Two batteries hang upside down under a simulator's floor, and one bracket at each end must hold each of them while the ball turns over. A battery is 197 mm long, 165 mm wide and 170 mm high and weighs 5 kg. Its upright edges are rounded by 6 mm, and those round the face away from the floor by 3 mm. It is pressed on a pad of solid EPDM rubber, 157 × 60 mm, that is 3.5 mm thick when free and 3 mm thick when squeezed. Its poles, 16 mm thick, stand on the face away from the floor, 55 mm either side of the middle of its length. The floor has two M6 threads for each bracket, 14 mm beyond the battery's end and 57.5 mm either side of its middle line. Weight and rotation together pull with up to 82 N on a battery, in any direction. Twelve simulators are built a year, which makes 48 brackets.

One bent shape, used at both ends, can stop the battery in every direction. I use 2 mm 5052, which bends well, laser cut and bent four times: a foot to the floor, a leg up the battery's end, a toe over its far face and a lip round each side.

The leg is 173 mm high inside, the battery plus its squeezed pad, so tightening the foot sets the pad's pressure. The lips leave 0.2 mm a side.

The toe reaches 25 mm in. That stops about 10 mm short of the nearest pole. The battery's pull alone is light work: 41 N at 25 mm on a section 153 mm wide and 2 mm thick is 10 MPa.

The pad's push comes on top, and with the solid pad it is too much. Even if the rubber has a modulus of only 2 MPa and is free to spread, squeezing it by 0.5 mm takes 2.7 kN. That is 1.35 kN on each toe and about 330 MPa, where 5052-H32 yields at about 190. So I ask the pad's designer for closed-cell EPDM sponge of the same area, 4 mm thick when free, that takes 0.03 to 0.07 MPa to squeeze by a quarter. It pushes with 280 to 660 N, so the battery stays pressed against its pull of 82 N, and a toe bears at most 371 N, which is 91 MPa. The leg is drawn to suit: squeezed by a quarter, the sponge is 3 mm thick too.

Foot and toe are narrower than the leg, so the four bends don't run into each other. A window of 110 × 100 mm lightens the leg, and two 6.6 mm holes take the floor's screws.

The part in build123d (millimetres):

```python
"""Battery bracket, drawn upside down: z = 0 is the floor's underside, and +z points down from it. The battery's end is at x = 0, with the battery toward -x.
A foot, a leg with a lip on each side, and a toe over the battery's edge."""

from build123d import *

BATTERY = (197, 165, 170)
HOLD_T, HOLD_TOE, HOLD_FOOT, HOLD_LIP, HOLD_PLAY, BATTERY_PAD_T = 2, 25, 24, 20, 0.2, 3  # a bracket at each end presses it on a pad of closed-cell sponge, 4 thick when free
CLEAR = {3: 3.4, 4: 4.5, 5: 5.5, 6: 6.6, 8: 9, 10: 11}


def drill(places, d, depth):
    """Holes in the piece being built, each cut to that depth both up and down from its place, along that place's z."""
    with Locations(*places):
        Hole(d / 2, depth)


def bent(inside, thick, radius):
    """The section of a bent sheet, from the corners of the face inside its bends, which all turn right."""
    with BuildSketch() as section:
        with BuildLine():
            FilletPolyline(*inside, radius=radius)
            offset(amount=thick, side=Side.LEFT)
        make_face()
    return section.sketch


HOLD_HOLES = [(HOLD_FOOT - 10, side * (BATTERY[1] / 2 - 25)) for side in (-1, 1)]
HOLD_H, HOLD_HALF = BATTERY_PAD_T + BATTERY[2], BATTERY[1] / 2 + HOLD_PLAY
HOLD_NARROW, HOLD_LIP_ENDS, HOLD_WINDOW = HOLD_HALF - 3 * HOLD_T, (25, HOLD_H - 25), (110, 100)

low, high = HOLD_LIP_ENDS
foot = [(HOLD_FOOT, HOLD_T), (HOLD_T, HOLD_T), (HOLD_T, HOLD_H / 2)]
toe = [(-HOLD_TOE, HOLD_H), (0, HOLD_H), (0, HOLD_H / 2)]
lips = [(-HOLD_LIP, HOLD_HALF), (0, HOLD_HALF), (0, -HOLD_HALF), (-HOLD_LIP, -HOLD_HALF)]
with BuildPart() as bracket:
    for half in (foot, toe):
        extrude(Plane.XZ * bent(half, HOLD_T, HOLD_T), amount=HOLD_NARROW, both=True)
    extrude(Plane.XY.offset(low) * bent(lips, HOLD_T, HOLD_T), amount=high - low, dir=(0, 0, 1))
    with BuildSketch(Plane.YZ):
        with Locations((0, HOLD_H / 2)):
            RectangleRounded(*HOLD_WINDOW, 15)
    extrude(amount=HOLD_T, mode=Mode.SUBTRACT)
    drill([Pos(*at) for at in HOLD_HOLES], CLEAR[6], HOLD_T + 1)

result = bracket.part
```
